This plate is the floor of a hexacopter's centre frame; from the rotors' middle (x port, y aft, mm) it carries six arm clamps (four M5, 64 × 52) at x ±122, y 0 and, turned 45°, at ±112, ±292, six M4 posts (x 0, ±76; y ±132) to a deck 56 above, bulkheads (M4, x ±60, ±150; y −438, 478) and a circuit board (M3, 120 × 200). Below hang leg sockets (x ±208; y −420, 460; four M4 on 37), the belly (M4 rows, x ±177), battery sockets (36 × 18, each on two M3, 50 apart; x ±32, y 270) and a camera on four 7 mm rubber necks, 52 apart about y −504, whose leads pass a grommet (hole 12; x 0, y −498). A radar's bracket stands on top (M3; ±10, −537), and a lock cam rises at y 464. Each arm brings 195 N m and each leg 324 N from 92 outboard; air must pass, and 150 are needed yearly.

The legs decide the material. At touchdown each one bends its ear of the plate, at the socket's inner screws, with 324 × 105 = 34 N m. The section there is 95 mm wide without the holes and 3 mm thick: 34,000 / 143 = 238 MPa, if the load spreads evenly. 6061-T6 yields near 240 MPa and has nothing in hand; 7075-T6 yields near 500.

The arms ask less: 195 N m over the box's height is a pull of about 3.3 kN, spread across the plate.

The outline is 466 mm wide only at the four ears and 380 mm between them, and a narrow tongue runs forward to the camera and radar. Windows with 15 mm corners save mass and let the cooling air through.

It is laser-cut flat. M4 and M5 screws pass through clearance holes. The board, radar and battery sockets need only M3, so their holes are drilled and tapped in the plate itself, six turns deep.

The model, in CadQuery:

```python
"""Lower plate."""

import math
import cadquery as cq

CORNER_ROOT = 180  # the corner arms cross the centre line this far from the datum
CORNER_ANGLE = 45
CORNER_REACH, SIDE_REACH = 1016, 980  # from the centre line to the motor, along the arm
BODY_MID = 20  # body and landing gear are centred this far aft
ARMS = [  # name, where it crosses the centre line, heading, reach, turn (1 is anticlockwise), propeller's angle
    ("front port", -CORNER_ROOT, -CORNER_ANGLE, CORNER_REACH, -1, 82),
    ("side port", 0, 0, SIDE_REACH, -1, 85),
    ("rear port", CORNER_ROOT, CORNER_ANGLE, CORNER_REACH, 1, 98),
    ("rear starboard", CORNER_ROOT, 180 - CORNER_ANGLE, CORNER_REACH, -1, 82),
    ("side starboard", 0, 180, SIDE_REACH, 1, 95),
    ("front starboard", -CORNER_ROOT, 180 + CORNER_ANGLE, CORNER_REACH, 1, 98),
]
CLEAR = {3: 3.4, 4: 4.5, 5: 5.5, 6: 6.6}
TUBE_L = 845
TUBE_END = 53  # short of the motor's axis
CLAMP_L = 80
CLAMP_BOLTS = (64, 52)
PLATE_T = 3
PLATE_X, PLATE_EAR_X, PLATE_EAR_L, PLATE_L = 190, 233, 66, 940
PLATE_FRONT, PLATE_REAR = BODY_MID - PLATE_L / 2, BODY_MID + PLATE_L / 2
TONGUE_W, TONGUE_FRONT = 84, -548
PLATE_WINDOWS = [(0, 0, 90, 130), (0, 195, 90, 90), (0, 365, 90, 130), (0, -325, 110, 190), (126, 130, 72, 150), (126, -130, 72, 150),
                 (112, 410, 80, 80), (112, -385, 80, 50)]  # x, y, width, length
DECK_POST_X = 76
DECK_POST_Y = 132
WINDOW_R = 15
BULKHEAD_SCREW_Y = 12
BULKHEAD_FEET = (-150, -60, 60, 150)
GROMMET_D = 12
TONGUE_HOLE_Y = -498
BOARD_SCREWS = (120, 200)
LEG_TOP = (208, 440)
SOCKET_PCD = 37
BELLY_X = 168
SHEET_R = 1.5
BACKING = (15, 3)
BELLY_SCREW_X, BELLY_SCREW_Y = BELLY_X + SHEET_R + BACKING[0] / 2, (-415, -375, -250, -100, 100, 230, 340, 415, 455)  # closest at the legs
DOOR_T = 1.2
DOOR_Y = PLATE_REAR + DOOR_T
LOCK_L = 25
LOCK_CAM, LOCK_CAM_Z, LOCK_SLOT = (30, 20, 3), -LOCK_L - 0.2, (66, 4)
PLUG = (36, 18, 45)
INLET_X = 32
INLET_Y = 270
INLET_SCREWS = 50
GIMBAL_AT = (0, -526, -162)
HANGER_COLUMN_Y = 22
DAMPER_NECK = 7
DAMPER_PITCH = 52
GIMBAL_PLATE_Y = GIMBAL_AT[1] + HANGER_COLUMN_Y
RADAR_SCREW_X = 10
RADAR_FOOT_Y = -537


def grid(across, along, x=0, y=0):
    """The four corners of a hole pattern."""
    return [(x + i * across / 2, y + j * along / 2) for i in (-1, 1) for j in (-1, 1)]


def ring(pcd):
    """Four holes on a circle, off the axes."""
    return grid(pcd / math.sqrt(2), pcd / math.sqrt(2))


MOTORS = [cq.Location((0, root, 0), (0, 0, 1), heading) * cq.Location((reach, 0, 0)) for _, root, heading, reach, _, _ in ARMS]
TUBES = [motor * cq.Location((-TUBE_END - TUBE_L, 0, 0)) for motor in MOTORS]
CLAMPS = [tube * cq.Location((CLAMP_L / 2, 0, 0)) for tube in TUBES]
ROOT_BOLTS = [(clamp * cq.Location((x, y, 0))).toTuple()[0][:2] for clamp in CLAMPS for x, y in grid(*CLAMP_BOLTS)]
LEGS = grid(2 * LEG_TOP[0], 2 * LEG_TOP[1], y=BODY_MID)
SOCKET_SCREWS = [(x + u, y + v) for x, y in LEGS for u, v in ring(SOCKET_PCD)]
BULKHEAD_ROWS = (PLATE_FRONT + BULKHEAD_SCREW_Y, PLATE_REAR - BULKHEAD_SCREW_Y)
BULKHEAD_LOW = [(x, y) for y in BULKHEAD_ROWS for x in BULKHEAD_FEET]
BELLY_SCREWS = [(side * BELLY_SCREW_X, y) for side in (1, -1) for y in BELLY_SCREW_Y]
DECK_POSTS = [(x, y) for x in (-DECK_POST_X, 0, DECK_POST_X) for y in (-DECK_POST_Y, DECK_POST_Y)]
DAMPERS = grid(DAMPER_PITCH, DAMPER_PITCH, y=GIMBAL_PLATE_Y)
RADAR_FEET = [(side * RADAR_SCREW_X, RADAR_FOOT_Y) for side in (1, -1)]
INLETS = [(side * INLET_X, INLET_Y) for side in (1, -1)]
INLET_EARS = [(x + end * INLET_SCREWS / 2, y) for x, y in INLETS for end in (1, -1)]


def both_sides(half):
    return half + [(-x, y) for x, y in reversed(half)]


def windows(table):
    """Lightening windows, the same on both sides, as a sketch."""
    cuts = cq.Sketch()
    for x, y, width, length in table:
        cuts = cuts.push(list({(x, y), (-x, y)})).rect(width, length)
    return cuts.reset().vertices().fillet(WINDOW_R)


flare = PLATE_EAR_X - PLATE_X
half = [(TONGUE_W / 2, TONGUE_FRONT), (TONGUE_W / 2, PLATE_FRONT), (PLATE_EAR_X, PLATE_FRONT), (PLATE_EAR_X, PLATE_FRONT + PLATE_EAR_L), (PLATE_X, PLATE_FRONT + PLATE_EAR_L + flare),
        (PLATE_X, PLATE_REAR - PLATE_EAR_L - flare), (PLATE_EAR_X, PLATE_REAR - PLATE_EAR_L), (PLATE_EAR_X, PLATE_REAR)]
plate = (
    cq.Workplane("XY")
    .polyline(both_sides(half)).close()
    .extrude(PLATE_T)
    .edges("|Z").filter(lambda e: abs(e.Center().x) > TONGUE_W).fillet(18)
    .edges("|Z").filter(lambda e: abs(e.Center().x) < TONGUE_W and e.Center().y > TONGUE_FRONT + 1).fillet(2)
    .edges("|Z").filter(lambda e: e.Center().y < TONGUE_FRONT + 1).fillet(6)
)
plate = plate.cut(cq.Workplane("XY").placeSketch(windows(PLATE_WINDOWS)).extrude(PLATE_T))

# the lock's cam rises into it
lock_slot = cq.Workplane("XY").center(0, DOOR_Y + LOCK_CAM_Z - LOCK_CAM[2] / 2).slot2D(*LOCK_SLOT).extrude(PLATE_T)
inlets = cq.Sketch().push(INLETS).rect(PLUG[0] + 1, PLUG[1] + 1).reset().vertices().fillet(2)
plate = plate.cut(lock_slot).cut(cq.Workplane("XY").placeSketch(inlets).extrude(PLATE_T))

for points, d in ((ROOT_BOLTS, CLEAR[5]), (SOCKET_SCREWS + BULKHEAD_LOW + BELLY_SCREWS + DECK_POSTS, CLEAR[4]), (grid(*BOARD_SCREWS) + RADAR_FEET + INLET_EARS, 3),
                  (DAMPERS, DAMPER_NECK), ([(0, TONGUE_HOLE_Y)], GROMMET_D)):
    plate = plate.faces(">Z").workplane(origin=(0, 0, 0)).pushPoints(points).hole(d)

result = plate
```
